- Joins two neighbouring arcs of a gimbal ring and carries a pivot block between them, with the pivot's axis in the arcs' mid-plane.
- Datum: the middle of the pivot's axis, which is y. x runs along the ring and z is normal to it.
- Arcs: 11.23 mm thick, centred on z = 0, ending at x = ±56.5 mm. Each has four M4 bolts on a 20 mm square centred at x = ±75.5, y = 0.
- Block: its foot, 84 x 28 mm, rests at z = -42 mm. Two M8 screws at x = ±32 and two 4 mm dowels at x = ±22 mm.
- Other rings pass close by: stay within y = ±22 mm.
- Bending moment about y: 8.3 N m, passed from arc to arc.
- Indoors, bare metal preferred. 80 a year.

The ring is interrupted here, so this part alone carries the 8.3 N m. One strip of stainless 304, laser cut and bent four times, makes the crown, two walls and two brims without a weld, and needs no paint.

It is 36 mm wide and 3.42 mm thick. Across two 4.5 mm bolt holes 27 mm of width remain, with a section modulus of 53 mm³. That gives at most 160 MPa, below the yield of about 205 MPa; 2.5 mm sheet would reach 295 MPa.

The walls stand 96 mm apart, which clears the 84 mm foot and the 4.5 mm inside bends. The brims lie on the arcs and reach x = ±92 mm.

The dowels set the axis: one enters a 4.03 mm hole, the other a slot 5 mm long, which takes up error in their spacing. A laser holds only about 0.1 mm, too coarse for this fit, so both are cut undersize; the hole is then reamed and the slot milled to 4.03 mm. The M8 holes are 9 mm, so the screws only clamp.

The part in FreeCAD (millimetres):

```python
"""Hat bracket. The pivot's axis is y; the block stands in the crown and the arcs lie under the brims."""

import math
import FreeCAD as App
import Part
from FreeCAD import Vector

SIDES = (1, -1)
CLEAR = {2.5: 3.0, 3: 3.4, 4: 4.5, 5: 5.5, 6: 6.6, 8: 9.0}  # clearance holes
BLOCK_AXIS = 42
BLOCK_BOLTS = 64
DOWELS = 44
DOWEL_SLIP = 4.03
DOWEL_SLOT = 5
SKIN, CORE, BOND = 0.61, 4.5, 0.1
LAYER = SKIN + CORE + 2 * BOND
ARC_T = SKIN + 2 * LAYER
HAT_T, HAT_BEND_R = 3.42, 4.5
HAT_W, HAT_L, HAT_INSIDE, HAT_CORNER = 36, 184, 96, 2
HAT_BOLTS, HAT_BOLTS_AT = 20, 75.5
HAT_HOLES = [(s * HAT_BOLTS_AT + i * HAT_BOLTS / 2, j * HAT_BOLTS / 2) for s in SIDES for i in SIDES for j in SIDES]
DOWEL_HOLES = [(s * DOWELS / 2, 0) for s in SIDES]

wall, floor, brim = HAT_INSIDE / 2, -BLOCK_AXIS, ARC_T / 2


def hole(x, y, diameter):
    """A drill through the whole height of the hat."""
    bottom, top = floor - HAT_T - 1, brim + HAT_T + 1
    return Part.makeCylinder(diameter / 2, top - bottom, Vector(x, y, bottom))


half = [(wall + HAT_T, floor - HAT_T), (wall + HAT_T, brim), (HAT_L / 2, brim), (HAT_L / 2, brim + HAT_T), (wall, brim + HAT_T), (wall, floor)]
outline = half + [(-x, z) for x, z in half[::-1]]
section = Part.makePolygon([Vector(x, -HAT_W / 2, z) for x, z in outline + outline[:1]])
hat = Part.Face(section).extrude(Vector(0, HAT_W, 0))
for corners, radius in (((half[1], half[5]), HAT_BEND_R), ((half[0], half[4]), HAT_BEND_R + HAT_T)):
    bends = [e for e in hat.Edges if any(math.dist((abs(e.CenterOfMass.x), e.CenterOfMass.z), c) < 0.01 for c in corners)]
    hat = hat.makeFillet(radius, bends)
ends = [e for e in hat.Edges if math.dist((abs(e.CenterOfMass.x), abs(e.CenterOfMass.y)), (HAT_L / 2, HAT_W / 2)) < 0.01]
hat = hat.makeFillet(HAT_CORNER, ends)

cuts = [hole(x, y, CLEAR[4]) for x, y in HAT_HOLES]
cuts += [hole(s * BLOCK_BOLTS / 2, 0, CLEAR[8]) for s in SIDES]

# a hole and a slot take the block's dowels
cuts.append(hole(*DOWEL_HOLES[0], DOWEL_SLIP))
r, c = DOWEL_SLIP / 2, (DOWEL_SLOT - DOWEL_SLIP) / 2
slot = Part.Wire([
    Part.LineSegment(Vector(-c, -r, 0), Vector(c, -r, 0)).toShape(),
    Part.Arc(Vector(c, -r, 0), Vector(c + r, 0, 0), Vector(c, r, 0)).toShape(),
    Part.LineSegment(Vector(c, r, 0), Vector(-c, r, 0)).toShape(),
    Part.Arc(Vector(-c, r, 0), Vector(-c - r, 0, 0), Vector(-c, -r, 0)).toShape(),
])
slot.translate(Vector(*DOWEL_HOLES[1], floor - HAT_T - 1))
cuts.append(Part.Face(slot).extrude(Vector(0, 0, HAT_T + 2)))

result = hat.cut(cuts)
Part.show(result)
```
